- Lies between two screw heads and a leaf spring of glass-fibre laminate, so that the heads don't crush it.
- The leaf is 60 mm wide. Its screws are M6, 30 mm apart, about the middle of its width.
- At one end of the leaf the screws sit only 10 mm from the edge.
- Each screw is tightened to about 6 kN.
- The joint shakes at 50 Hz and must not work loose.
- 80 a year; the same part at both ends of the leaf.

An M6 head bears on only about 44 mm² round its hole. At 6 kN that is 135 N/mm² on the laminate, which would creep and let the screw loosen.

A steel strip across the full 60 mm offers about 446 mm² for each screw, so the mean pressure falls to 13 N/mm². One plate for both screws also can't turn as they are tightened.

The width is 16 mm, or 8 mm to each side of the screws, which stays inside the 10 mm edge distance. At 4 mm thick it spreads the load without needing much longer screws.

It is S235 flat bar, sawn, drilled with two 6.6 mm holes, tumbled so that no burr cuts the fibres, and blackened.

CAD program (build123d, mm):

```python
"""Spring clamp."""

from functools import cache
from build123d import *

RIGHT = (1, 0, 0)
UP = (0, 0, 1)
FLOOR = Location()
CLEAR = {3: 3.4, 4: 4.5, 5: 5.5, 6: 6.6, 8: 9, 10: 11, 12: 13.5, 16: 17.5}  # clearance holes


def span(size):
    """A size is (from, to), or a width about zero."""
    return tuple(sorted(size)) if isinstance(size, tuple) else (-size / 2, size / 2)


def both(value):
    return (-value, value)


def grid(xs, ys, zs):
    """Every combination of the coordinates; each is one number or several."""
    xs, ys, zs = [(v,) if isinstance(v, (int, float)) else v for v in (xs, ys, zs)]
    return [(x, y, z) for x in xs for y in ys for z in zs]


def facing(point, way):
    """A place whose z points along way; its y points up where it can."""
    across = Vector(UP).cross(Vector(way))
    return Plane(point, x_dir=across if across.length > 0.01 else RIGHT, z_dir=way).location


def spots(frame, points, way=UP):
    return [frame * facing(p, way) for p in (points if isinstance(points, list) else [points])]


def block(x, y, z, radius=0, along=Axis.Z, mode=Mode.ADD):
    """A box between limits; radius rounds the edges that run along one axis."""
    (x0, x1), (y0, y1), (z0, z1) = span(x), span(y), span(z)
    solid = Solid.make_box(x1 - x0, y1 - y0, z1 - z0, Plane((x0, y0, z0)))
    add(solid.fillet(radius, solid.edges().filter_by(along)) if radius else solid, mode=mode)


def boss(d, points, way, length, mode=Mode.ADD):
    with Locations(*spots(FLOOR, points, way)):
        Cylinder(d / 2, length, align=(Align.CENTER, Align.CENTER, Align.MIN), mode=mode)


def drill(d, points, way, depth):
    boss(d, points, way, depth, Mode.SUBTRACT)


SPRING_CLAMP = 4
CLAMP_SCREWS = both(15)


@cache
def make_spring_clamp():
    # spreads the screws' load over the laminate
    with BuildPart() as piece:
        block(60, 16, (0, SPRING_CLAMP))
        drill(CLEAR[6], grid(CLAMP_SCREWS, 0, 0), UP, SPRING_CLAMP)
    return piece.part


result = make_spring_clamp()
```
